This is the lowest structural plate of a six-wheeled indoor carrier, 150 a year. Datum: plate centre under the drive axle, x right, y rear, in mm.
- Four pivot forks at (±124, -116) and (±124, 100): a 5 mm dowel there, a second 55 outboard, M6 screws 28.6 to either side, an M8 pillar screw at x = ±205. Any fork must fit.
- Drive and brake forces up to 364 N in all.
- Removable downward: wheels 165 x 55 at x = ±194, brakes 90 x 20 at ±155, clamps 40 x 50 at ±124.
- Casters swing 53 round (±150, -188) and (±170, 175).
- M4 threads: battery tray (±60; -115, 45, 205); skirt (±231, ±125), (±105, -236), (±132, 236); charging block (±25, 240); clips (-78; 112, 165).
- M6 screws pass at (±78, -218), (±106, 228), (±124, -46); a 10 mm grommet at (-35, -221).
- Skirt inside: 498 x 508, corners R99.
- Hands reach through it.

Openings take two fifths of the plate, so I take steel: beside the front casters' 116 mm holes only 5 mm of web remains. S235 at 4 mm also gives the M4 threads a full diameter of depth. Laser cutting makes the outline and openings without tooling; threads and dowel holes are machined afterwards.

The outline is 492 x 502 mm with R96 corners, 3 mm clear of the skirt. Each wheel, brake and clamp gets one joined opening; the wheel's part is 66 x 170 mm, so the motor drops straight out.

Each fork's inner dowel sits in a 5 mm round hole and fixes its position. The outer one runs in a slot 7 mm long and 5.04 mm wide, which fixes only the angle, so spacing errors between dowels don't matter.

Two windows of 96 x 128 mm under the battery save about 0.75 kg. The outline and large openings have 0.4 mm chamfers on both faces for the hands that reach through. Chamfers alone would leave eight sharp corners where the wheel, brake and clamp openings join: at (±161, ±54) and (±141, ±28) a square upright edge would point into the opening. So I round these corners to R3, in the laser's path.

CAD program (build123d, mm):

```python
"""Base plate."""

from build123d import *

WIDTH, LENGTH, CORNER = 520, 530, 110
BASE_T = 4
BASE_INSET = 14
BASE_CHAMFER = 0.4
BASE_WINDOW = (96, 128, 12)
CLEAR = {3: 3.4, 4: 4.5, 5: 5.5, 6: 6.6, 8: 9}
TRACK = 388
BRAKE_LENGTH = 20
CASTER_X = 150
CASTER_Y, REAR_CASTER_X, REAR_CASTER_Y = 188, 170, 175
CASTER_OPENING = 116
ROCKER_X = 124
ROCKER_T = 40
FRONT_PIVOT_Y = -116
REAR_PIVOT_Y = 100
BUSH = (12, 22, 2)
FORK_SPAN = 70
FORK_GAP = ROCKER_T + 2 * BUSH[2] + 0.4
FORK_CHEEK = (FORK_SPAN + FORK_GAP) / 4
FORK_DOWEL = (5, 8)
FORK_DOWELS = (0, 55)
DOWEL_SLOT = (FORK_DOWEL[0] + 2, FORK_DOWEL[0] + 0.04)  # a fork's inner dowel places it in the base plate, and its outer one aims it in a slot
PILLAR_X = 205
END_STOP_Y = -46
BUMP_STOP_Y = -62
WHEEL_OPENING, SHAFT_OPENING = (66, 170, 16), (70, 56, 6)  # a motor and its clamp come out downward through these
BRAKE_X, BRAKE_OPENING = ROCKER_X + (ROCKER_T + BRAKE_LENGTH) / 2 + 1, (28, 108, 4)
JOINED_ROUND = 3  # radius of the plate's corners where these openings join
RAIL_X = 60
RAIL_HOLES = (-115, 45, 205)
BLOCK_SCREW_X = 25
BLOCK_SCREW_Y = 240
GLOW_AT, GLOW_HOLE = (-35, -221), 10
DOCK_LANE = -78
CLIPS = [(DOCK_LANE, 112), (DOCK_LANE, 165)]


def four(x, y):
    """The four corners of a rectangle about the middle."""
    return [(-x, -y), (x, -y), (-x, y), (x, y)]


def at_pivots(x):
    """Four places to both sides, in line with the rockers' pivots."""
    return [(s * x, y) for y in (FRONT_PIVOT_Y, REAR_PIVOT_Y) for s in (-1, 1)]


def pair(at, dx=0, dy=0):
    return [(at[0] - dx / 2, at[1] - dy / 2), (at[0] + dx / 2, at[1] + dy / 2)]


def reverse(points):
    return points[::-1]


POSTS = at_pivots(PILLAR_X)
END_PILLARS = pair((0, -218), dx=156) + pair((0, 228), dx=212)
CASTERS = pair((0, -CASTER_Y), dx=2 * CASTER_X) + pair((0, REAR_CASTER_Y), dx=2 * REAR_CASTER_X)
FORK_SCREWS = at_pivots(ROCKER_X - FORK_CHEEK) + at_pivots(ROCKER_X + FORK_CHEEK)
INNER_DOWELS, OUTER_DOWELS = (at_pivots(ROCKER_X + x) for x in FORK_DOWELS)
END_STOPS, BUMP_STOPS = (reverse(pair((0, y), dx=2 * ROCKER_X)) for y in (END_STOP_Y, BUMP_STOP_Y))
SPACERS = [(x, y) for y in RAIL_HOLES for x in (-RAIL_X, RAIL_X)]
SKIRT_SCREWS = four(231, 125) + pair((0, -236), dx=210) + pair((0, 236), dx=264)
BLOCK_SCREWS = pair((0, BLOCK_SCREW_Y), dx=2 * BLOCK_SCREW_X)
BASE_TAPS = {4: SPACERS + SKIRT_SCREWS + BLOCK_SCREWS + CLIPS}
JOINED_CORNERS = four((TRACK - WHEEL_OPENING[0]) / 2, BRAKE_OPENING[1] / 2) + four(BRAKE_X - BRAKE_OPENING[0] / 2, SHAFT_OPENING[1] / 2)


def plan(inset):
    """The robot's outline from above, drawn in by inset."""
    with BuildSketch() as outline:
        RectangleRounded(WIDTH - 2 * inset, LENGTH - 2 * inset, CORNER - inset)
    return outline.sketch


def holes(sizes):
    """Round holes as a sketch, from {diameter: places}."""
    with BuildSketch() as pattern:
        for d, places in sizes.items():
            with Locations(*places):
                Circle(d / 2)
    return pattern.sketch


with BuildPart() as plate:
    with BuildSketch():
        add(plan(BASE_INSET))
        for x, opening in ((TRACK / 2, WHEEL_OPENING), (BRAKE_X, BRAKE_OPENING), (ROCKER_X + 10, SHAFT_OPENING)):
            with Locations(*pair((0, 0), dx=2 * x)):
                RectangleRounded(*opening, mode=Mode.SUBTRACT)
        with Locations(*[(0, (a + b) / 2) for a, b in zip(RAIL_HOLES, RAIL_HOLES[1:])]):
            RectangleRounded(*BASE_WINDOW, mode=Mode.SUBTRACT)
        add(holes({CASTER_OPENING: CASTERS}), mode=Mode.SUBTRACT)
        with Locations(*OUTER_DOWELS):
            SlotOverall(*DOWEL_SLOT, mode=Mode.SUBTRACT)
    extrude(amount=BASE_T)
    fillet([plate.edges().filter_by(Axis.Z).sort_by_distance(Vector(*p))[0] for p in JOINED_CORNERS], JOINED_ROUND)  # they point into the openings
    chamfer(plate.edges().filter_by(Plane.XY), BASE_CHAMFER)  # hands reach through the openings to the motors and casters
    with BuildSketch():
        add(holes({CLEAR[8]: POSTS, CLEAR[6]: END_PILLARS + FORK_SCREWS + END_STOPS, FORK_DOWEL[0]: INNER_DOWELS, GLOW_HOLE: [GLOW_AT]}))
        add(holes(BASE_TAPS))
    extrude(amount=BASE_T, mode=Mode.SUBTRACT)

result = plate.part
```
